A person slaps this red button to stop a robotic mower, wherever the hand lands on it; it works outdoors, in a well that gathers silt. Take the middle of the well's floor, between two guide sleeves, as zero, with x toward the tail.

The sleeves stand at y ±24, have 8.8 mm bores 16 mm deep and O-rings for 8 mm posts; 3.9 mm thread-forming screws with 12 mm washers hold the posts from below. Round each post a spring 11.5 mm across stands 16.2 mm high at rest. The well is 9 mm deep, and ribs in its corners leave 0.25 mm round a hexagon with corners at (−33, ±20), (7, ±48) and (30, ±31), rounded to radii of 4, 5 and 4 mm. A 10 x 3 mm magnet at zero must come 3 mm closer to a sensor under the floor. The press reaches 37 N; a careless blow is harder. 20,000 a year.

Blows and weather call for a tough plastic that keeps its colour right through: red polycarbonate of a UV-stabilised grade, injection moulded with its gate on the rim, which the well hides.

The cap fills the hexagon and stands 10 mm above the well's edge, with sloping shoulders, so a flat hand finds it. Walls and most of the roof are 2.2 mm thick. The roof's underside lies 16.2 mm above the well's floor, where the springs press.

Two 8 mm posts reach to the ends of the sleeves. Their screw holes run 31 mm deep, far beyond the screws, so that the posts sink the visible top less than solid ones would. Faint marks may still show: 3.4 mm of plastic is left over each hole and 3 mm round it, against the roof's 2.2 mm. A matt texture in the mould helps to hide them.

The magnet's socket in the middle ends 3 mm above the floor and is itself the stop, so the stroke doesn't depend on the rim. The rim ends 6 mm up. Pressed home, it still has 3 mm below it for silt.

The part in build123d (millimetres):

```python
"""Stop button, drawn in the mower's frame: the middle of the well's floor lies at (140, 0, 228)."""

from functools import cache
from math import radians, sin, tan
from build123d import *

BUTTON_STROKE = 3
WALL = 3.5
DRAFT = 0.6
DECK_Z = 237  # the flat round the stop button
BUTTON = [(107, 20, 4), (147, 48, 5), (170, 31, 4)]
WELL_Z, BUTTON_POST, BUTTON_GUIDE = 228, (140, 24), 16  # the posts and the magnet stand on the button's middle line
SILT_ROOM = 3  # left under the pressed button's rim
PILOT = {2.2: 1.8, 2.9: 2.3, 3.9: 3.1}
MAGNET, MAGNET_BOSS = (10, 3), 13.6
UP, DOWN = (0, 0, 1), (0, 0, -1)
SIDES = (-1, 1)


def both(points):
    """The points, and their twins across the centre plane."""
    return [(p[0], s * p[1], *p[2:]) for p in points for s in (SIDES if p[1] else (1,))]


def whole(half):
    """A symmetric outline, anticlockwise, from its half given from front to rear."""
    return [(p[0], -p[1], *p[2:]) for p in half] + [p for p in half[::-1] if p[1]]


def outline(points, z=0):
    """A closed wire through (x, y), or (x, y, corner radius)."""
    spots, corners, edges = [Vector(p[0], p[1], z) for p in points], [], []
    for k, (p, spot) in enumerate(zip(points, spots)):
        if len(p) < 3 or not p[2]:
            corners.append([spot])
            continue
        back, on = (spots[k - 1] - spot).normalized(), (spots[(k + 1) % len(spots)] - spot).normalized()
        half = radians(back.get_angle(on)) / 2
        corners.append([spot + back * (p[2] / tan(half)), spot + (back + on).normalized() * (p[2] / sin(half) - p[2]), spot + on * (p[2] / tan(half))])
    for corner, following in zip(corners, corners[1:] + corners[:1]):
        edges += [Edge.make_three_point_arc(*corner)] if len(corner) == 3 else []
        edges.append(Edge.make_line(corner[-1], following[0]))
    return Wire(edges)


def wall_planes(corners, leans, inset=0):
    """Each wall stands on the line from one corner (x, y, z, radius) to the next, and leans in by its angle as it rises."""
    planes = []
    for a, b, lean in zip(corners, corners[1:] + corners[:1], leans):
        run = Vector(*b[:3]) - Vector(*a[:3])
        rise = Vector(-run.Y, run.X, 0).normalized() * tan(radians(lean)) + Vector(UP)
        planes.append(Plane(a[:3], x_dir=run, z_dir=run.cross(rise)).offset(-inset))
    return planes


def walls(corners, leans, z0, z1, inset=0):
    """The solid within such walls, from z0 to z1."""
    planes, rings = wall_planes(corners, leans, inset), []
    for z in (z0, z1):
        ring = []
        for corner, before, after in zip(corners, planes[-1:] + planes[:-1], planes):
            m, n = before.z_dir, after.z_dir
            p, q, turn = m.dot(before.origin) - m.Z * z, n.dot(after.origin) - n.Z * z, m.X * n.Y - m.Y * n.X
            radius = corner[3] and max(corner[3] - (inset if turn > 0 else -inset), 0.6)
            ring.append(((p * n.Y - q * m.Y) / turn, (q * m.X - p * n.X) / turn, radius))
        rings.append(outline(ring, z))
    sides = [Face(Wire.make_polygon([a @ 0, a @ 1, b @ 1, b @ 0])) if a.geom_type == GeomType.LINE else Face.extrude(a, b @ 0.5 - a @ 0.5)
             for a, b in zip(rings[0].edges(), rings[1].edges())]
    return Solid(Shell([*map(Face, rings), *sides])).fix()


def drafted(points, z0, z1, angle=1, plane=Plane.XY, inset=0):
    """An outline at z0, drawn to z1 and narrowing by the draft angle."""
    area = sum(a[0] * b[1] - a[1] * b[0] for a, b in zip(points, points[1:] + points[:1]))
    corners = [(p[0], p[1], z0, p[2] if len(p) > 2 else 0) for p in (points if area > 0 else points[::-1])]
    return plane * walls(corners, [angle if z1 > z0 else -angle] * len(corners), z0, z1, inset)


def peg(at, d, length, way=UP, draft=0):
    """A round pin or hole, d across at its start, that narrows by the draft angle."""
    plane, tip = Plane(at, z_dir=way), d / 2 - length * tan(radians(draft))
    return Solid.make_cone(d / 2, tip, length, plane) if draft else Solid.make_cylinder(d / 2, length, plane)


def pilot(top, size, length, way=DOWN):
    return peg(top, PILOT[size] + 0.1, length, way, DRAFT)


def sharp_edges(body, where, inside=True):
    """The body's sharp inside corners, or its outside ones, whose middle lies where it is asked."""
    sides = {}
    for face in body.faces():
        for edge in face.edges():
            sides.setdefault(edge, []).append(face.normal_at(edge @ 0.5) if where(edge @ 0.5) else None)
    sharp = [(edge, m - n[0]) for edge, (m, *n) in sides.items() if m and n and m.get_angle(n[0]) > 30]
    return [edge for edge, aside in sharp if body.is_inside(edge @ 0.5 + aside * 0.1) == inside]


def rounded(room, radius, where):
    """A room with its edges rounded; they become the inside corners of the piece that it is cut from."""
    return room.fillet(radius, sharp_edges(room, where, False))


STOP_BOARD = (BUTTON_POST[0], 0, WELL_Z - WALL - 5)


@cache
def make_stop_button():
    foot, top = WELL_Z + BUTTON_STROKE, DECK_Z + 10
    with BuildPart() as button:
        add(drafted(whole(BUTTON), foot + SILT_ROOM, top - 5))
        add(drafted(whole(BUTTON), top - 5, top, 48, inset=0.9))
        add(drafted(whole(BUTTON), top + 0.2, top - 0.6, 30, inset=10), mode=Mode.SUBTRACT)
        add([rounded(drafted(whole(BUTTON), foot, top - 6.5, inset=2.2), 1, lambda p: p.Z > top - 7),
             rounded(drafted(whole(BUTTON), top - 6.5, top - 2.8, 48, inset=2.6), 1.2, lambda p: p.Z > top - 3)], mode=Mode.SUBTRACT)
        # Two guide posts and the magnet's socket, which ends the stroke
        add([peg((x, y, WELL_Z - BUTTON_GUIDE), 8, top - WELL_Z + BUTTON_GUIDE - 2, UP, -0.5) for x, y in both([BUTTON_POST])] + [peg((*STOP_BOARD[:2], foot), MAGNET_BOSS, 14, UP, -1)])
        fillet(sharp_edges(button.part, lambda p: top - 3 < p.Z < top - 2), 0.8)
        add([pilot((x, y, WELL_Z - BUTTON_GUIDE), 3.9, 31, UP) for x, y in both([BUTTON_POST])], mode=Mode.SUBTRACT)
        add([peg((*STOP_BOARD[:2], foot), MAGNET[0] + 0.2, MAGNET[1] + 0.5), peg((*STOP_BOARD[:2], foot), 8.8, 13, UP, 1)], mode=Mode.SUBTRACT)
    return button.part


result = make_stop_button()
```
